We need the rear half of a welding robot's forearm. It turns with the J4 reducer and carries the wrist.

Zero is the face of the reducer's output: 116 mm in diameter, 5 mm proud of the elbow, with eight M6 threads and a 6 mm pin on a 94 mm circle. The wrist carrier begins at 337 mm. It has a 122 mm bore, 40 deep, and is 138 mm across outside. Six radial M6 screws come through it, three on each of two opposite sides, 9, 20 and 31 mm from its end. A 4 mm dowel sits 65 mm off the axis, on the same side as the reducer's pin; the screws' two sides are a quarter turn from it. The pin is midway between two of the reducer's threads.

A cable sleeve of 63.8 mm passes the middle at the reducer, held by four M3 screws on a 75 mm circle. The hollow must stay open for cables. To set J4's zero, a gauge's pin needs a radial hole in the tube's rim, reamed to 3 mm and 4 deep: 2 mm from zero toward the carrier and, seen from the carrier, a quarter turn clockwise from the reducer's pin. Loads are 1,020 N m in bending and 150 N m in twist, and every kilo costs torque. 120 a year.

The shape is a hollow cone with a web at one end and a spigot at the other. Cut from bar, most of it would be chips; at 120 a year a sand casting in A356 with one core is right, turned only at its ends.

The web is 10 mm thick, with a 64 mm hole for the sleeve. The reducer's screws go in from the open end, through a 106 mm bore. A rim reaches 4 mm over the output to centre the tube and leaves 1 mm to the elbow.

The body grows from 129 to 138 mm and meets the carrier flush. Its wall is about 6 mm: 1,020,000 / 68,000 = 15 MPa at the thin end. The spigot is 121.84 mm, loose enough to be pushed home on its shoulder before the radial screws pull, and 8 mm thick to hold their threads.

The part in CadQuery (millimetres):

```python
"""Forearm tube."""

import math
import cadquery as cq

CLEAR = {6: 6.6}  # ISO 273
LEAD_IN = 0.5
STOCK = 3
REAMER_STOP = 0.5  # short of the drill's cone
DOWEL = {4: 10}  # ISO 2338, the length of each
DOWEL_OUT = {d: min(length / 2, 12) for d, length in DOWEL.items()}  # how far it stands out of the piece that it is pressed into
J4_OUT, J4_OUT_Z, J4_OUT_PCD, J4_OUT_COUNT, J4_OUT_SCREW, J4_OUT_DOWEL = 116, 25, 94, 8, 6, 6  # large-bore strain wave
FOREARM = 1005
J4_SEAT = 143
J4_FACE, SEAM = J4_SEAT + J4_OUT_Z, -500
TUBE_LENGTH, TUBE_WEB, TUBE_BORE = FOREARM + SEAM - J4_FACE, 10, 106
SEAM_PILOT = 122
SEAM_DEPTH = 40
SEAM_SCREWS = [(0, TUBE_LENGTH + x) for x in (9, 20, 31)]
SEAM_DOWEL = (65, 0)
SLEEVE_D, SLEEVE_PCD = 64, 75
ZERO_MARK = (0, -79, 2)


def turned(profile):
    """Revolves a profile (radius, z[, corner radius]) about Z."""
    points = [p[:2] for p in profile]
    sketch = cq.Sketch().polygon([*points, points[0]])
    for x, z, r in [p for p in profile if len(p) > 2]:
        sketch.reset().vertices(cq.selectors.NearestToPointSelector((x, z, 0))).fillet(r)
    return cq.Workplane("XZ").placeSketch(sketch.reset()).revolve(360, (0, 0, 0), (0, 1, 0))


def reamed(origin, normal, d, depth):
    """An H7 hole with a lead-in; the drill goes on under it."""
    drill, end = d / 2 - 0.1, depth + REAMER_STOP
    tool = turned([(0, 0), (d / 2 + 0.3, 0), (d / 2, -0.3), (d / 2, -depth), (drill, -depth), (drill, -end), (0, -end - drill * math.tan(math.radians(20)))])
    plane = cq.Plane(origin=origin, xDir=(1, 0, 0), normal=normal)
    return cq.Workplane(obj=tool.val().moved(plane.location))


TUBE_END = TUBE_LENGTH + SEAM_DEPTH - 2
TUBE_REGISTER = [(0, 0), (J4_OUT / 2, 0), (J4_OUT / 2, -3.5), (J4_OUT / 2 + LEAD_IN, -4)]
TUBE_FLANGE = [(78, -4), (79, -3), (79, 7), (77, 7), (77, 10.15), (79, 10.15), (79, 20)]
TUBE_TAPER = [(64.5, 70), (69, TUBE_LENGTH)]
SPIGOT_R = SEAM_PILOT / 2 - 0.08  # the carrier is drawn home on the shoulder before its six screws are tightened
TUBE_SPIGOT = [(SPIGOT_R, TUBE_LENGTH), (SPIGOT_R, TUBE_END - 1), (SPIGOT_R - 1, TUBE_END)]

r, mouth = SLEEVE_D / 2 - STOCK, TUBE_BORE / 2 - STOCK
forearm_tube_room = turned([(0, -58), (r, -55), (r, TUBE_WEB + 2), (54, TUBE_WEB + 2, 3), (58, 40, 30), (62, TUBE_LENGTH - 40, 30), (mouth, TUBE_LENGTH - 14, 10), (mouth, TUBE_END + 45), (0, TUBE_END + 48)])

tube = turned([*TUBE_REGISTER, *TUBE_FLANGE, (64.5, 22.5, 3), *TUBE_TAPER, *TUBE_SPIGOT, (0, TUBE_END)])
tube = tube.cut(forearm_tube_room)
tube = tube.cut(cq.Workplane("XY").circle(SLEEVE_D / 2).extrude(TUBE_WEB))
tube = tube.cut(cq.Workplane("XY").workplane(offset=TUBE_WEB).circle(TUBE_BORE / 2).extrude(4))  # seat of the screws, faced from behind
tube = tube.cut(turned([(0, TUBE_END), (TUBE_BORE / 2 + LEAD_IN, TUBE_END), (TUBE_BORE / 2, TUBE_END - LEAD_IN), (TUBE_BORE / 2, TUBE_END - 70), (0, TUBE_END - 70)]))

# screws of the reducer, the sleeve and the seam
tube = tube.cut(cq.Workplane("XY").polarArray(J4_OUT_PCD / 2, 180 / J4_OUT_COUNT, 360, J4_OUT_COUNT).circle(CLEAR[J4_OUT_SCREW] / 2).extrude(TUBE_WEB))
tube = tube.cut(cq.Workplane("XY").polarArray(SLEEVE_PCD / 2, 22.5, 360, 4).circle(3 / 2).extrude(TUBE_WEB))
tube = tube.cut(cq.Workplane("XZ").pushPoints(SEAM_SCREWS).circle(6 / 2).extrude(SEAM_PILOT / 2, both=True))

# dowels and the zero mark
tube = tube.cut(reamed((J4_OUT_PCD / 2, 0, 0), (0, 0, -1), J4_OUT_DOWEL, TUBE_WEB))
tube = tube.cut(reamed((*SEAM_DOWEL, TUBE_LENGTH), (0, 0, 1), 4, DOWEL_OUT[4] + 1))
tube = tube.cut(reamed(ZERO_MARK, (0, -1, 0), 3, 4))

result = tube
```
